The tail bearing of a ball screw sits in a block behind a sheet cover. A cap closes the bearing's hole from outside and must come off for inspection.

With z measured outward from the block's face:
- The block has an M10 x 1 thread from z = 0 to -9. The bearing and the screw's end begin at -9 and must not be touched.
- The cover sheet lies from z = 10 to 11.5 and has an 18 mm hole in line with the thread. The cap must hide this hole without pressing on the sheet.
- It is fitted and removed by hand, without tools, from the front.
- It carries no load and is in plain view.
- 40 a year.

Stud, neck and head share one axis, so the cap is turned from stainless 303 bar, which needs no paint where fingers grip it.

The M10 x 1 stud is 7 mm long and stops 2 mm short of the bearing. A relief of 8.5 mm diameter behind the thread lets the neck's shoulder seat flat on the block.

The neck is 16 mm across, 1 mm clear all round in the cover's hole. Its length of 12.1 mm brings the head 0.6 mm in front of the sheet, so tightening loads the block and never the cover.

The head is 28 mm across and overlaps the hole by 5 mm all round. Being 12 mm thick, it gives the fingers a hold, and its front edge is rounded to 4 mm.

CAD program (CadQuery, mm):

```python
"""Bearing cap."""

import cadquery as cq

COVER_T = 1.5
SEAM = 0.6
FASCIA_GAP = 10
CAP_D, CAP_H, CAP_NECK, CAP_STUD = 28, 12, 16, 7
CAP_RELIEF = (8.5, 2)


def threaded_stud(d, length, root, relief):
    """Corners of a stud below z = 0, from its tip to its shoulder."""
    return [(0, -length), (root / 2, -length), (d / 2, (d - root) / 2 - length), (d / 2, -relief), (root / 2, -relief), (root / 2, 0)]


neck, r = FASCIA_GAP + COVER_T + SEAM, CAP_D / 2
cap = (
    cq.Workplane("XZ")
    .polyline([
        *threaded_stud(10, CAP_STUD, *CAP_RELIEF),
        (CAP_NECK / 2, 0),
        (CAP_NECK / 2, neck),
        (r, neck),
        (r, neck + CAP_H),
        (0, neck + CAP_H),
    ])
    .close()
    .revolve(360, (0, 0, 0), (0, 1, 0))
    .edges(">Z")
    .fillet(4)
)

result = cap
```
